At the end of each arm of a spraying drone, a motor stands on an aluminium housing that holds its controller. The motor covers most of the housing. This part covers the rest, where the motor's plug lies, and comes off whenever the motor is changed.

Datum: the rotor's axis and the housing's top face, x outward along the arm.
- The housing is 64 mm wide and ends at x = -86. It has M3 threads at x = -80 and -53, y = ±26.5.
- The motor's foot is 96 mm across up to 3 mm above the face; from there up it is 104 mm across.
- Leave 5 mm of free height over the plug, from x = -80 to -64 and y = -10 to 10.
- The housing drains and the controller is potted, so splashes may enter but not jets or crop.
- 1600 a year; sun, rain, chemicals.

The motor's rim overhangs its foot by 4 mm, 3 mm above the housing. A lid 2.5 mm thick fits beneath that rim with 0.5 mm to spare, so it slides in from the arm's side and the motor can stay in place.

Its inner edge is an arc 96.8 mm across at the top, which follows the foot with a gap of 0.3 to 0.4 mm. That keeps crop and direct jets out, and needs no seal.

Over the plug rises a hood 8 mm high with a 2.5 mm wall, which leaves 5.5 mm inside. It ends at x = -59, 7 mm short of the motor's rim. The four screw holes are 3.4 mm; the heads of the inner two clear the rim by more than 4 mm.

Hood, arc and holes all lie along one pull, with 2 to 3° of draft on the outer faces, so a simple two-part mould does for PA6-GF30.

The model, in CadQuery:

```python
"""Controller lid."""

import math
import cadquery as cq

CLEAR = {3: 3.4, 4: 4.5, 5: 5.5, 6: 6.6}  # clearance holes
POD_W = 64
HOUSING_X = (-86, 46)
LID_SCREWS, LID_T = [(x, y) for x in (-80, -53) for y in (-26.5, 26.5)], 2.5
BASE_D = 96


def block(x, y, z, r, taper):
    (x0, x1), (y0, y1), (z0, z1) = x, y, z
    outline = cq.Sketch().rect(x1 - x0, y1 - y0).vertices().fillet(r)
    return (
        cq.Workplane("XY", origin=((x0 + x1) / 2, (y0 + y1) / 2, z0))
        .placeSketch(outline)
        .extrude(z1 - z0, taper=taper)
    )


def cone(place, d, z0, z1, draft):
    """A boss or cored hole of diameter d at z0, which narrows toward z1."""
    return (
        cq.Workplane("XZ", origin=(*place, 0))
        .polyline([(0, z0), (d / 2, z0), (d / 2 - slope(draft) * abs(z1 - z0), z1), (0, z1)])
        .close()
        .revolve(360, (0, 0, 0), (0, 1, 0))
    )


def slope(angle):
    return math.tan(math.radians(angle))


LID_HOOD = ((HOUSING_X[0] + 1.5, -59), (-21, 21), 8)


def lid_room():
    (x0, x1), (y0, y1), high = LID_HOOD
    return block((x0 + LID_T, x1 - LID_T), (y0 + LID_T, y1 - LID_T), (0, high - LID_T), 2, taper=3)


screw_holes = cq.Workplane("XY").pushPoints(LID_SCREWS).circle(CLEAR[3] / 2).extrude(LID_T)

lid = (
    block((HOUSING_X[0], -BASE_D / 2 + 11), (-POD_W / 2, POD_W / 2), (0, LID_T), 4, taper=2)
    .union(block(*LID_HOOD[:2], (0, LID_HOOD[2]), 4, taper=3))
    .cut(lid_room())
    .cut(cone((0, 0), BASE_D + 0.8, LID_T, 0, 2))
    .cut(screw_holes)
)

result = lid
```
